Left half of a walking toy's gearbox. Datum: the toy's mid-plane and the floor; x left, y to the tail, z up. Places are (y, z).

- Right half: meets at x = 4.5; screw posts at (-13.7, 45.4), (77.6, 45.4), (5.5, 68.5), (41.4, 82.8).
- Gear pins, 2 mm, ending at x = 11.5: (14.5, 55), (32, 55), (49.5, 55), gears to x = -4; (20.2, 76.6), to -0.2; (32, 74.2), to 2.75; (23.6, 65), spring seat at 2.7.
- Crank journals, 8 mm, to x = 13.8: (-3, 55), (67, 55).
- Leg carriers, x = 17.1 to 19.5: 4.2 mm slots slide at (-3, 69), (67, 69). Torso sockets beyond, 4.15 mm.
- Neck link, x = 13.8 to 16.4: 4.2 mm slot at (12.6, 78.7), 5.8 mm slot at (-3, 69).
- Circuit board at x = 19.5: holes at (17, 49.5), (47, 70.5).
- Motor: 20 × 15 × 25 mm, along y, axis x = 4.5, z = 74.2, front at y = 45.5; leads, 0.8 mm across, already soldered.
- Battery tray underneath: bars up to z = 41.4 at y = 12.5 and 52.5; the tab of its plus terminal, x = 13.8 to 16.2, up to z = 43.2 at y = 5.7.
- Loads: 37 N a leg; 70 N on top.
- 100,000 a year.

All but the motor lies along x, and the motor's seat is open to the split, so one ABS moulding drawn along x can carry it all without slides. The wall is 1.1 mm.

Inside, a post stands at each gear pin and reaches past the split, to 0.2 mm from the three main gears and the second gear. The pins end in blind holes that are 2.14 mm across at the bottom and 2.7 mm at the mouth, so that six pins find their places as the box closes.

The crank journals run in 8.15 mm bores, with a ring inside the wall to lengthen them. They carry the legs' 37 N.

Outside, two stepped posts do double duty. At 4 mm across they guide the carriers' slots, and their ends sit in the torso's sockets and hold the gearbox there. They are cored, so that they don't sink. A third post and the thicker root of the front one guide the neck link, two more carry the board, and three small pegs hold the motor's leads. The pegs are 2 mm across and leave gaps of 0.7 mm, which pinch the leads of 0.8 mm. Pegs of 1.6 mm would leave 1.1 mm, and the leads could slip out and rub on the rear carrier.

The split lies on the motor's axis, and the notches for its leads are open to the split. The motor is laid in with its wires already on.

The model, in build123d:

```python
"""Gearbox left."""

import math
from build123d import *

RIB = 1.1
DRAFT, RIB_DRAFT, SHUT_OFF = 1, 0.6, 3
PILOT, CLEARANCE, COUNTERBORE = 1.9, 2.6, 5.0
BOSS_D, TUBE_D, TUBE_FLOOR, BOSS_SPIGOT = 4.7, 7, 1.4, 1.0
ROOT = 0.5
SMALL_ROOT = 0.3
FRONT_Y, WHEELBASE, SHAFT_Z = -3, 70, 55
REAR_Y = FRONT_Y + WHEELBASE
GUIDE_RISE = 14
GUIDE_Z = SHAFT_Z + GUIDE_RISE
CRANK_ANGLE = -55
JOURNAL_D = 8
JOURNAL_X = 9.2
GUIDE_D = 4
STANDOFF_D = 5.6
PLAY = 0.2
TIMING_R, TIMING_D = 6.6, 1.6  # the holes for the jig pins that time the two crank gears
CRANK_X = 13.8
CRANK_T = 3
CARRIER_X = 17.1
POST_END = 24
MODULE = 0.5
PINION_TEETH = 12
WHEEL_TEETH = 36
MAIN_TEETH = 40
IDLER_TEETH = 30
PINION_SHIFT = 0.3
MESH_PULL = 0.08  # a pinion's pin stands this much closer, since the load pushes the wheels apart by their play
PIN_D = 2
PIN_L = 26
GEAR_HUB = 4.4
MAIN_HUB = (-11.3, -4)
CLUTCH_PINION_X = -11
CLUTCH_WHEEL_X = (-6.3, -4)
CLUTCH_HUB = 1.2
SECOND_X = (-6.7, -2.4, -0.2)  # pinion, then wheel
CROWN_X = (-2.7, 0.4, 1.75)
SPRING_FITTED = 5.5
CLUTCH_ANGLE, MOTOR_RISE = 130, 19.2
BOX_X, BOX_WALL, BOX_SPLIT, BOX_CORNER = 13.5, 1.1, 4.5, 0.8
BOX_ARCH = [(1, 41.6, 3), (4, 44.2, 2), (8, 44.2, 2), (11, 41.6, 3)]  # it clears the tab of the battery's plus terminal, which stands close beside the wall
BOX_OUTLINE = [(-17.5, 41.6, 3.8), *BOX_ARCH, (81.9, 41.6, 3.8), (76.5, 86, 9), (40, 86.8, 20), (14, 90.5, 12), (-7, 76, 5), (-17.5, 57, 12)]
BOX_SCREWS = [(-13.7, 45.4), (77.6, 45.4), (5.5, 68.5), (41.4, 82.8)]
PIN_SEAT_X = -14.5
MOTOR_D = 20
MOTOR_FLATS = 15
MOTOR_L = 25
MOTOR_NOSE = (6, 1.6)
MOTOR_TAIL = (10, 2)
MOTOR_GAP = 13.5
MOTOR_TABS = (5.5, 27.5, 3.6)
BOARD_X = 19.5
BOARD_AT = (32, 60)
BOARD_HOLES = [(-15, -10.5), (15, 10.5)]
CLIP_Y, CLIP_D, CLIP_PITCH, LEAD_NOTCH, BEHIND_BOX = 60, 2, 2.7, (2, 11.2), 80.3  # a notch's width and the x of its end
HEAD_AT, NECK_TILT = (0, -33.5, 104), 40
LINK_GUIDE = (19, -49)
DOOR_SCREW_Y = 66
NUT_AF = 5
NUT_H = 2
NUT_Z = 30.4
CUT = Mode.SUBTRACT


def tan(degrees):
    return math.tan(math.radians(degrees))


def polar(radius, degrees):
    return radius * math.cos(math.radians(degrees)), radius * math.sin(math.radians(degrees))


NECK_AXIS = Plane((0, 0, 0), z_dir=(0, *polar(1, 90 + NECK_TILT)), x_dir=(1, 0, 0))  # about the head's centre
NECK = Plane(HEAD_AT, x_dir=(1, 0, 0), z_dir=NECK_AXIS.z_dir)


def on_neck(across, along):
    point = NECK.from_local_coords((0, across, along))
    return point.Y, point.Z


def centres(teeth, mate, shift=0):
    return MODULE * ((teeth + mate) / 2 + shift) - (MESH_PULL if shift else 0)


FRONT_SHAFT, REAR_SHAFT, CENTRE_PIN = (FRONT_Y, SHAFT_Z), (REAR_Y, SHAFT_Z), (FRONT_Y + WHEELBASE / 2, SHAFT_Z)
IDLER_PINS = [(CENTRE_PIN[0] + way * centres(MAIN_TEETH, IDLER_TEETH), SHAFT_Z) for way in (-1, 1)]
CLUTCH_PIN = tuple(a + b for a, b in zip(CENTRE_PIN, polar(centres(MAIN_TEETH, PINION_TEETH, PINION_SHIFT), CLUTCH_ANGLE)))
CROWN_PIN = (CENTRE_PIN[0], SHAFT_Z + MOTOR_RISE)
STAGE = centres(WHEEL_TEETH, PINION_TEETH, PINION_SHIFT)


def bearing(start, end):
    return math.degrees(math.atan2(end[1] - start[1], end[0] - start[0]))


SECOND_PIN = tuple(a + b for a, b in zip(CLUTCH_PIN,
        polar(STAGE, bearing(CLUTCH_PIN, CROWN_PIN) + math.degrees(math.acos(math.dist(CLUTCH_PIN, CROWN_PIN) / 2 / STAGE)))))
BOARD_POSTS = [(BOARD_AT[0] + u, BOARD_AT[1] + v) for u, v in BOARD_HOLES]
MOTOR_AT = (BOX_SPLIT, CROWN_PIN[0] + MOTOR_GAP, CROWN_PIN[1])
MOTOR_LEADS = [(MOTOR_AT[1] + MOTOR_TABS[1] - 0.3, MOTOR_AT[2] + way * MOTOR_TABS[2]) for way in (1, -1)]
MOTOR_WIRE_Z = (MOTOR_LEADS[0][1], MOTOR_LEADS[0][1] - CLIP_PITCH)
CRANK_TURNS = {FRONT_SHAFT: CRANK_ANGLE, REAR_SHAFT: CRANK_ANGLE + 180}
TIMING_HOLES = [tuple(a + b for a, b in zip(at, polar(TIMING_R, turn))) for at, turn in CRANK_TURNS.items()]
SPRING_FOOT = CLUTCH_WHEEL_X[1] + CLUTCH_HUB
SPRING_SEAT = SPRING_FOOT + SPRING_FITTED
GEAR_PINS = [*((at, PIN_SEAT_X, MAIN_HUB[0] - PLAY, MAIN_HUB[1] + PLAY) for at in (*IDLER_PINS, CENTRE_PIN)),
             (SECOND_PIN, PIN_SEAT_X, SECOND_X[0] - PLAY, SECOND_X[2] + PLAY), (CROWN_PIN, PIN_SEAT_X, CROWN_X[0] - 0.05, CROWN_X[2] + 1.25),
             (CLUTCH_PIN, PIN_SEAT_X, CLUTCH_PINION_X, SPRING_SEAT)]


def outline(corners):
    """A face through corners (u, v) or (u, v, radius)."""
    face = Face(Wire.make_polygon([c[:2] for c in corners]))
    face = face if face.normal_at().Z > 0 else Face(Wire.make_polygon([c[:2] for c in corners[::-1]]))
    for u, v, radius in (c for c in corners if len(c) > 2):
        face = face.fillet_2d(radius, [face.vertices().sort_by_distance((u, v, 0))[0]])
    return face


def spun(plane, *steps):
    """A round shape about the plane's normal, through steps (height, diameter)."""
    with BuildPart() as p:
        with BuildSketch(Plane.YZ):
            add(outline([(0, steps[0][0]), *((d / 2, h) for h, d in steps), (0, steps[-1][0])]))
        revolve(axis=Axis.Z)
    return plane * p.solid()


def rod(at, *steps):
    """A round shape along x at (y, z), through steps (x, diameter)."""
    return spun(Plane((0, *at), x_dir=(0, 1, 0), z_dir=(1, 0, 0)), *steps)


def drafted(d, start, end, draft=RIB_DRAFT):
    """The two steps of a boss or bore that is d across at its start and widens toward its end."""
    return (start, d), (end, d + 2 * abs(end - start) * tan(draft))


def block(x0, x1, y0, y1, z0, z1):
    with BuildPart() as p:
        with Locations(((x0 + x1) / 2, (y0 + y1) / 2, (z0 + z1) / 2)):
            Box(abs(x1 - x0), abs(y1 - y0), abs(z1 - z0))
    return p.solid()


def prism(corners, start, end, draft=RIB_DRAFT, plane=Plane.YZ, grow=0):
    """An outline in the plane, carried from start to end; it widens by the draft on its way."""
    with BuildPart() as p:
        for at, wider in ((start, grow), (end, grow + abs(end - start) * tan(draft))):
            with BuildSketch(plane.offset(at)):
                add(outline(corners))
                if wider:
                    offset(amount=wider, kind=Kind.INTERSECTION)
        loft(ruled=True)
    return p.solid()


def oblong(u0, u1, v0, v1, *radius):
    return [(u0, v0, *radius), (u1, v0, *radius), (u1, v1, *radius), (u0, v1, *radius)]


def screw_tube(at, joint, top):
    """The tube in which a screw's head lies, from just past the joint up to the wall, and its stepped bore."""
    tube = rod(at, *drafted(TUBE_D, joint - BOSS_SPIGOT, top))
    bore = rod(at, (joint - BOSS_SPIGOT - 1, BOSS_D + 0.4), (joint, BOSS_D + 0.15), (joint, CLEARANCE),
               (joint + TUBE_FLOOR, CLEARANCE), *drafted(COUNTERBORE, joint + TUBE_FLOOR, top + 1))
    return tube, bore


def pilot_hole(at, mouth, end):
    """The hole that a screw cuts into, with a lead-in."""
    way = math.copysign(1, end - mouth)
    return rod(at, (mouth - 0.1 * way, PILOT + 0.7), *drafted(PILOT, mouth + 0.35 * way, end, -RIB_DRAFT))


def roots(shell, axis=Axis.X, start=0, end=60):
    """The edges in which the last ribs or posts meet a shell's wall; those beyond its parting are left out."""
    return shell.edges(Select.NEW).filter_by_position(axis, start, end)


def edges_at(shell, axis, level):
    """The edges that lie flat at one level."""
    return shell.edges().filter_by_position(axis, level - 0.01, level + 0.01)


def box_body(side, inset=0):
    return prism(BOX_OUTLINE, BOX_SPLIT - side * 0.4 * inset, side * (BOX_X - inset), -DRAFT, grow=-inset)


def lead_notches():
    """They are open to the split, so that the motor is laid in with its leads and plug on."""
    wide, end = LEAD_NOTCH
    return [prism(oblong(y + 1.5, BEHIND_BOX + 1, z - wide / 2, z + wide / 2), end, BOX_SPLIT - 1, SHUT_OFF) for y, z in MOTOR_LEADS]


side = 1

floor, (_, front, level) = side * (BOX_X - BOX_WALL), MOTOR_AT
joint, motor = BOX_SPLIT + BOSS_SPIGOT, Plane(MOTOR_AT, x_dir=(1, 0, 0), z_dir=(0, 1, 0))
top_y, top_z = BOX_SCREWS[-1]
cross_ribs = [prism(oblong(y, y + 1.3, level - MOTOR_D / 2 + 2, level + 14), BOX_SPLIT - side, floor + side)
              for y in ([front - 1.5] if side > 0 else [front - 1.5, front + MOTOR_L + 0.2])]  # at the motor's ends
with BuildPart() as room:
    add(box_body(side, BOX_WALL))
    add([*(rod(at, *drafted(TUBE_D if side > 0 else 5.8, BOX_SPLIT - side, floor + side)) for at in BOX_SCREWS), *cross_ribs,
         block(-BOX_X, BOX_X, top_y, front - 1, top_z, top_z + 4)], mode=CUT)  # the top post is joined to wall and rib
    fillet(roots(room, Axis.X, -BOX_X, BOX_X).filter_by(lambda edge: abs((edge % 0.5).X) > 0.9), BOX_CORNER)
    fillet(edges_at(room, Axis.X, floor), BOX_WALL / 2)
    add([*(rod(at, *drafted(GEAR_HUB - 0.2, high if side > 0 else low, floor + side)) for at, _, low, high in GEAR_PINS),
         *(rod(at, *drafted(JOURNAL_D + 2.6, side * (JOURNAL_X + 0.6), floor + side, 2)) for at in (FRONT_SHAFT, REAR_SHAFT))], mode=CUT)
    fillet(roots(room, Axis.X, floor - 0.1, floor + 0.1), ROOT)
    if side < 0:  # the motor's cradle
        add(prism(oblong(front - 1, front + MOTOR_L - 7, level - RIB / 2, level + RIB / 2), BOX_SPLIT - MOTOR_FLATS / 2 - 0.1, floor - 1), mode=CUT)
        fillet(roots(room, Axis.X, -BOX_X, BOX_SPLIT - MOTOR_FLATS / 2 - 1), ROOT)
with BuildPart() as p:
    add(box_body(side))
    fillet(edges_at(p, Axis.X, side * BOX_X), 1.5 * BOX_WALL)
    for y in (FRONT_Y, REAR_Y):  # posts that guide the carriers and carry the gearbox
        steps = (BOX_X - 1, STANDOFF_D), (CARRIER_X - PLAY, STANDOFF_D - 0.06), (CARRIER_X - PLAY,
                GUIDE_D), (POST_END - 0.5, GUIDE_D - 0.15), (POST_END, GUIDE_D - 0.9)
        add(rod((y, GUIDE_Z), *((side * x, d) for x, d in steps)))
        fillet(p.edges(Select.NEW), SMALL_ROOT)
    if side > 0:
        add([rod(on_neck(*LINK_GUIDE), (BOX_X - 1, GUIDE_D), (CARRIER_X - 0.4, GUIDE_D - 0.08), (CARRIER_X, GUIDE_D - 0.8)),
             *(rod(at, *drafted(BOSS_D + 0.4, BOARD_X, BOX_X - 1, DRAFT)) for at in BOARD_POSTS)])
        fillet(p.edges(Select.NEW), SMALL_ROOT)
        # Clips for the motor's leads, which are 0.8 across and pinched in gaps of 0.7
        add([rod((CLIP_Y, MOTOR_WIRE_Z[0] + (0.5 - k) * CLIP_PITCH), *drafted(CLIP_D, CRANK_X + CRANK_T, BOX_X - 1)) for k in range(3)])
    else:
        add([rod(at, *drafted(GEAR_HUB + 0.4, start - 1.4, -BOX_X + 1, DRAFT)) for at, start, _, _ in GEAR_PINS])
        # A fin keeps the battery door's nut in its pocket.
        add(prism(oblong(DOOR_SCREW_Y + 1.6, DOOR_SCREW_Y + 1.6 + RIB, NUT_Z + NUT_H + 0.8, BOX_OUTLINE[0][1] + 0.6), -NUT_AF / 2, BOX_SPLIT))
    add(room.part, mode=CUT)
    if side > 0:
        add([rod(at, *drafted(GEAR_HUB - 0.2, high, BOX_SPLIT)) for at, _, _, high in GEAR_PINS])
        add([screw_tube(at, joint, BOX_X)[1] for at in BOX_SCREWS], mode=CUT)
        add([rod(at, *drafted(PIN_D + 0.14, start + PIN_L + 0.3, high + 0.3), (high - 0.1, PIN_D + 0.8)) for at, start, _, high in GEAR_PINS],
            mode=CUT)
        add([pilot_hole(at, BOARD_X, floor - 1) for at in BOARD_POSTS], mode=CUT)
        add(lead_notches(), mode=CUT)
    else:
        add([rod(at, (BOX_SPLIT - 1, BOSS_D), (joint - 0.3, BOSS_D), (joint, BOSS_D - 0.5)) for at in BOX_SCREWS])
        add([pilot_hole(at, joint, floor + 2) for at in BOX_SCREWS], mode=CUT)
        add([rod(at, (start, PIN_D - 0.03), (low - 0.4, PIN_D - 0.03), (low + 0.1, PIN_D + 0.6)) for at, start, low, _ in GEAR_PINS], mode=CUT)
        add([rod(at, (floor + 0.1, TIMING_D), (-BOX_X, TIMING_D)) for at in TIMING_HOLES], mode=CUT)
    add([rod(at, (side * JOURNAL_X, JOURNAL_D + 0.15), (side * (BOX_X - 0.4), JOURNAL_D + PLAY), (side * (BOX_X + 0.1), JOURNAL_D + 1))
         for at in (FRONT_SHAFT, REAR_SHAFT)], mode=CUT)
    add([rod((y, GUIDE_Z), (floor - side * 0.1, 3), (side * (CARRIER_X - 1.5), 2.8),
             (side * (CARRIER_X - 1.5), 1.6), (side * (POST_END - 1.2), 1.4)) for y in (FRONT_Y, REAR_Y)], mode=CUT)
    add(spun(motor, (-2, MOTOR_NOSE[0] + 0.1), (0, MOTOR_NOSE[0] + 0.1), (MOTOR_L, MOTOR_TAIL[0] + 0.1), (MOTOR_L + 2, MOTOR_TAIL[0] + 0.1))
        .cut(block(-20, 20, front + 0.3, front + MOTOR_L - 0.3, 0, 99)), mode=CUT)

result = p.part
```
